350 a year are needed of the journal on which a lift's arm swings.

The arm carries a flanged plastic bush: bore 8, length 6 including its flange, which is 15 across and faces the neighbouring link. That link is a 2.5 mm aluminium wall with a 5.1 mm hole. In places welding has softened it to a yield of 80 MPa.

An M5 screw with an 11.8 mm flange goes through arm and wall and clamps this part with about 4 kN.

- The arm must swing freely with the screw fully tight, with about 0.3 mm of end play.
- The bush's flange must not rub on the wall.
- Side load through the bush: up to 1,060 N.
- Slow swings of about 108 degrees. Rain and no oil.

The screw's clamp has to pass through the journal and not through the bush, so the journal is longer than the bush: 6.3 mm against 6. Its diameter is 7.94 mm, which leaves 0.06 in the bore.

A bare tube end would press on the softened wall with 4,000 N / 29 mm² = 137 MPa and sink in. A collar 14 mm across and 1.5 thick spreads this over 133 mm², or 30 MPa, and gives the bush's flange a smooth face to run on.

The side load acts 4.65 mm from the wall, so it tilts the sleeve with 4.9 N m. The collar stays pressed all round up to about 7.9 N m.

Stainless 303 turns easily and runs against plastic in rain without rusting. The sleeve is turned from bar with a 5.1 mm bore, parted off, faced to length and tumbled. A 0.2 mm chamfer leads it into the bush.

The part in build123d (millimetres):

```python
"""Pivot sleeve."""

from build123d import *

ARM_BUSH = (8, 10, 6, 15)  # flanged plastic bush: bore, outside, length, flange
PIVOT_BORE, PIVOT_PLAY, PIVOT_COLLAR = 5.1, 0.06, (14, 1.5)
END_PLAY = 0.3


def turned(points):
    """Revolves a profile of (radius, z) about z."""
    revolve(Plane.XZ * Face(Wire.make_polygon(points)), Axis.Z)


length = ARM_BUSH[2] + END_PLAY
shoulder = PIVOT_COLLAR[1]

r, c, bore_r, collar = (ARM_BUSH[0] - PIVOT_PLAY) / 2, 0.2, PIVOT_BORE / 2, PIVOT_COLLAR[0] / 2
with BuildPart() as part:
    turned([(bore_r, 0), (r - c, 0), (r, c), (r, length), (collar, length), (collar, length + shoulder), (bore_r, length + shoulder)])

result = part.part
```
